Servo motor, valve and wiring stand on the end face of a rotary table and need a closed cover against flood coolant and chips. Places are (y, z) in mm from the table's front and base; x runs outward from that face.

- **End face:** y -20 to 129, z 1 to 228, with a gasket 0.4 thick when pressed. M6 threads at y -12 and 121, z 9 and 220.
- **Inside:** motor 80 square at (52, 120), to x = 112; valve Ø38 at (84, 188), to x = 75; cables to x = 120.
- **Three cable sockets:** M16 × 1.5 shanks, 8 long. The rear must stay flat, because the table can lie on it.
- **Breather:** G1/4, out of the falling coolant.
- **Inside fixings:** M4 for an earth lug at (115, 60), and for a cable plate at (63, 16) and (89, 16).
- **Limits:** x up to 215; nothing below z = 0 or behind y = 130.
- **Quantity:** 40 a year.

Coolant falls from above and the rear must stay flat, so the sockets go under an overhang. The cover's far end is cut away below z = 43, which makes a step 41.5 deep. The three sockets sit in its upright wall, and the breather points down from its roof. By itself, this shelters the breather only while the table stands: when it lies on its rear, the step's front end looks up, and coolant would fall onto the breather. So a web 5 thick closes that end, over the step's whole depth of 41.5 and from its roof down to z = 29, just clear of the screw's recess. The breather stands 9 out of the roof, to z = 34, so the web reaches 5 past it.

The screws lie in the corners. Slanted recesses let their heads and a key in, and draw the cover's mouth inward there. Behind the upper recesses the inside widens again. A solid die could not be drawn out of that shape, but a sand core can be broken out. Sand casting also suits 40 a year, and one core forms the whole inside.

The metal is A356 with 5 mm walls, which keeps a cover 131 long light enough to lift off by hand. Its outside is milled flat, but for the web's inner face, and painted all over.

Three bosses are cast inside for the M4 threads, since those places lie clear of the 5 mm walls. Each has a milled seat.

The model, in CadQuery:

```python
"""Motor cover. Its x starts at the face on the gasket, 0.4 outside the table's end face."""

import math
import cadquery as cq

M4 = (4, 0.7)
M6 = (6, 1)
M16_FINE = (16, 1.5)
G1_4 = (13.157, 1.337)
COUNTERBORE = {M6: 10.5}
TAP_RUN_OUT = 2.5  # pitches of core hole under a blind thread
EDGE = 0.5
GASKET_SEATED = 0.4
HOUSING_X1 = 316
HOUSING_DEPTH = 130
FOOT_Y = -20
CASE_T, CASE_H = 50, 228
CASE_RELIEF = 1  # case and cover stand back from base and rear face, so that only the housing bears on the machine's table
CASE_X1, CASE_Y1, CASE_Z0 = HOUSING_X1 + CASE_T, HOUSING_DEPTH - CASE_RELIEF, CASE_RELIEF
HOOD_X1, HOOD_FLANGE_X, HOOD_NOTCH_X, HOOD_STEP_X, HOOD_STEP_Z = 497, 379, 420, 455.5, 43
HOOD_CORNER, HOOD_LIFT, HOOD_SCREW_IN, HOOD_SINK = 27.5, 1, 8, 6.5
HOOD_WALL, HOOD_CORE_R, HOOD_END_R, HOOD_HOLE_D, HOOD_VENT_Y = 5, 4, 3, 7, 22
HOOD_WEB_Z = 29  # down to here a web closes the step's front end, and shelters the breather when the table lies on its rear
HOOD_X0 = CASE_X1 + GASKET_SEATED
HOOD_SCREWS = [(y, z) for y in (FOOT_Y + HOOD_SCREW_IN, CASE_Y1 - HOOD_SCREW_IN) for z in (CASE_Z0 + HOOD_SCREW_IN, CASE_H - HOOD_SCREW_IN)]
ENCODER_SOCKET, CLAMP_SOCKET, POWER_SOCKET, SOCKET_Z = 50, 76, 102, 28  # their y in the cover's step, so that the rear face stays flat
EARTH_DEPTH = 7
HOOD_EARTH_AT, EARTH_BOSS_X = (115, 60), 7  # inside the cover's mouth; the lug's seat is masked from the paint
BOSS_W, BOSS_L, BOSS_R, BOSS_SPOT_D, BOSS_SPOT_DEPTH = 10, 14, 2.5, 12, 2  # cast in the cover, for its earth lug and the tie plate
BRACKET_THREAD_DEPTH = 8
TIE_BOSS_X, TIE_SCREW_SPAN, TIE_SCREW_Z = 14, 26, 16

TIE_SCREWS = [(CLAMP_SOCKET + side * TIE_SCREW_SPAN / 2, TIE_SCREW_Z) for side in (-1, 1)]


def square_edges(part):
    """The outside edges at which two faces meet at a right angle."""
    corners = [(y, z) for y in (FOOT_Y, CASE_Y1) for z in (CASE_Z0, HOOD_STEP_Z, CASE_H)]
    inside = [(HOOD_FLANGE, CASE_Z0 + HOOD_LIFT), (HOOD_STEP, HOOD_STEP_Z)]

    def at(u, v, places):
        return any(math.dist((u, v), place) < EDGE / 2 for place in places)

    lengthwise = part.edges("|X").filter(lambda e: at(e.Center().y, e.Center().z, corners))
    crosswise = part.edges("|Y").filter(lambda e: not at(e.Center().x, e.Center().z, inside))
    upright = part.edges("|Z")
    slanting = part.edges("not (|X or |Y or |Z)").edges(">X")
    return lengthwise.vals() + crosswise.vals() + upright.vals() + slanting.vals()


def core_hole(thread):
    """The nearest stock drill."""
    d = thread[0] - thread[1]
    return round(d, 1) if d < 13 else round(2 * d) / 2


def tap_boss(part, x, places, thread, depth):
    """A spot face on each boss, with a thread, and its deeper core hole."""
    points = [(z, y) for y, z in places]
    return (
        part.copyWorkplane(cq.Workplane("ZY", origin=(x, 0, 0)))
        .pushPoints(points)
        .cboreHole(thread[0], BOSS_SPOT_D, BOSS_SPOT_DEPTH, BOSS_SPOT_DEPTH + depth)
        .pushPoints(points)
        .hole(core_hole(thread), BOSS_SPOT_DEPTH + depth + TAP_RUN_OUT * thread[1])
    )


def hood_opening():
    """The outline of the cover's inside where all four corners are drawn in."""
    y0, y1, z0, z1 = FOOT_Y + HOOD_WALL, CASE_Y1 - HOOD_WALL, CASE_Z0 + HOOD_WALL, CASE_H - HOOD_WALL
    c = HOOD_CORNER - HOOD_WALL * (2 - math.sqrt(2))
    floor = [(y0 + c - HOOD_LIFT, z0 + HOOD_LIFT), (y1 - c + HOOD_LIFT, z0 + HOOD_LIFT)]
    return floor + [(y1, z0 + c), (y1, z1 - c), (y1 - c, z1), (y0 + c, z1), (y0, z1 - c), (y0, z0 + c)]


HOOD_FLANGE, HOOD_NOTCH, HOOD_STEP, HOOD_L = (x - HOOD_X0 for x in (HOOD_FLANGE_X, HOOD_NOTCH_X, HOOD_STEP_X, HOOD_X1))
HOOD_RECESSES = [(y, z, inward, upward, end) for y, inward in ((FOOT_Y, 1), (CASE_Y1, -1)) for z, upward, end in ((CASE_Z0, 1, HOOD_STEP), (CASE_H, -1, HOOD_NOTCH))]
SOCKET_SEATS = [(y, SOCKET_Z) for y in (POWER_SOCKET, ENCODER_SOCKET, CLAMP_SOCKET)]
HOOD_VENT = ((HOOD_STEP + HOOD_L) / 2, HOOD_VENT_Y, HOOD_STEP_Z)  # the cover is sealed, and breathes through a membrane under its step


def hood_room():
    """The cover's cored inside"""
    room = (
        cq.Workplane("YZ")
        .polyline(hood_opening())
        .close()
        .extrude(HOOD_STEP - HOOD_WALL)
        .edges("|X")
        .fillet(HOOD_CORE_R)
        .faces(">X")
        .edges()
        .fillet(HOOD_END_R)
    )
    upper = (
        cq.Workplane("XY")
        .box(
            HOOD_L - HOOD_NOTCH - 2 * HOOD_WALL,
            CASE_Y1 - FOOT_Y - 2 * HOOD_WALL,
            CASE_H - HOOD_STEP_Z - 2 * HOOD_WALL,
            centered=False,
        )
        .edges()
        .fillet(HOOD_CORE_R)
        .translate((HOOD_NOTCH + HOOD_WALL, FOOT_Y + HOOD_WALL, HOOD_STEP_Z + HOOD_WALL))
    )
    room = room.union(upper)

    earth_y, earth_z = HOOD_EARTH_AT
    earth_boss = (
        cq.Workplane("YZ", origin=(EARTH_BOSS_X, CASE_Y1, earth_z))
        .slot2D(2 * (CASE_Y1 - earth_y) + BOSS_W, BOSS_W)
        .extrude(BOSS_L)
    )
    wall_y = CASE_Y1 - HOOD_WALL
    earth_foot = cq.selectors.BoxSelector(
        (EARTH_BOSS_X - 1, wall_y - 0.5, earth_z - BOSS_W / 2 - 1),
        (EARTH_BOSS_X + BOSS_L + 1, wall_y + 0.5, earth_z + BOSS_W / 2 + 1),
    )
    room = room.cut(earth_boss).edges(earth_foot).fillet(BOSS_R)

    tie_bosses = (
        cq.Workplane("YZ", origin=(TIE_BOSS_X, 0, 0))
        .pushPoints([(y, CASE_Z0) for y, _ in TIE_SCREWS])
        .slot2D(2 * (TIE_SCREW_Z - CASE_Z0) + BOSS_W, BOSS_W, 90)
        .extrude(BOSS_L)
    )
    floor_z = CASE_Z0 + HOOD_WALL + HOOD_LIFT
    tie_feet = cq.selectors.BoxSelector(
        (TIE_BOSS_X - 1, TIE_SCREWS[0][0] - BOSS_W / 2 - 1, floor_z - 0.5),
        (TIE_BOSS_X + BOSS_L + 1, TIE_SCREWS[1][0] + BOSS_W / 2 + 1, floor_z + 0.5),
    )
    return room.cut(tie_bosses).edges(tie_feet).fillet(BOSS_R)


cover = (
    cq.Workplane("XZ", origin=(0, CASE_Y1, 0))
    .polyline([
        (0, CASE_Z0),
        (HOOD_FLANGE, CASE_Z0),
        (HOOD_FLANGE, CASE_Z0 + HOOD_LIFT),
        (HOOD_STEP, CASE_Z0 + HOOD_LIFT),
        (HOOD_STEP, HOOD_STEP_Z),
        (HOOD_L, HOOD_STEP_Z),
        (HOOD_L, CASE_H),
        (0, CASE_H),
    ])
    .close()
    .extrude(CASE_Y1 - FOOT_Y)
)
for y, z, inward, upward, end in HOOD_RECESSES:
    corner = (
        cq.Workplane("YZ", origin=(HOOD_FLANGE, 0, 0))
        .polyline([(y, z), (y + inward * HOOD_CORNER, z), (y, z + upward * HOOD_CORNER)])
        .close()
        .extrude(end - HOOD_FLANGE)
    )
    cover = cover.cut(corner)
cover = cover.newObject(square_edges(cover)).chamfer(EDGE)

# The web at the step's front end, sunk in the walls that it joins
web = (
    cq.Workplane("XY")
    .box(
        HOOD_L - HOOD_STEP + HOOD_WALL,
        HOOD_WALL,
        HOOD_STEP_Z + HOOD_WALL - HOOD_WEB_Z,
        centered=False,
    )
    .edges()
    .chamfer(EDGE)
    .translate((HOOD_STEP - HOOD_WALL, FOOT_Y, HOOD_WEB_Z))
)
cover = cover.union(web)
cover = cover.cut(hood_room())

cover = (
    cover.copyWorkplane(cq.Workplane("YZ", origin=(HOOD_FLANGE, 0, 0)))
    .pushPoints(HOOD_SCREWS)
    .cboreHole(HOOD_HOLE_D, COUNTERBORE[M6], HOOD_SINK, HOOD_FLANGE)
)
cover = (
    cover.copyWorkplane(cq.Workplane("YZ", origin=(HOOD_STEP, 0, 0)))
    .pushPoints(SOCKET_SEATS)
    .hole(M16_FINE[0], HOOD_WALL)
)
cover = (
    cover.copyWorkplane(cq.Workplane("YX", origin=HOOD_VENT))
    .pushPoints([(0, 0)])
    .hole(G1_4[0], HOOD_WALL)
)
cover = tap_boss(cover, EARTH_BOSS_X, [HOOD_EARTH_AT], M4, EARTH_DEPTH)
cover = tap_boss(cover, TIE_BOSS_X, TIE_SCREWS, M4, BRACKET_THREAD_DEPTH)

result = cover
```
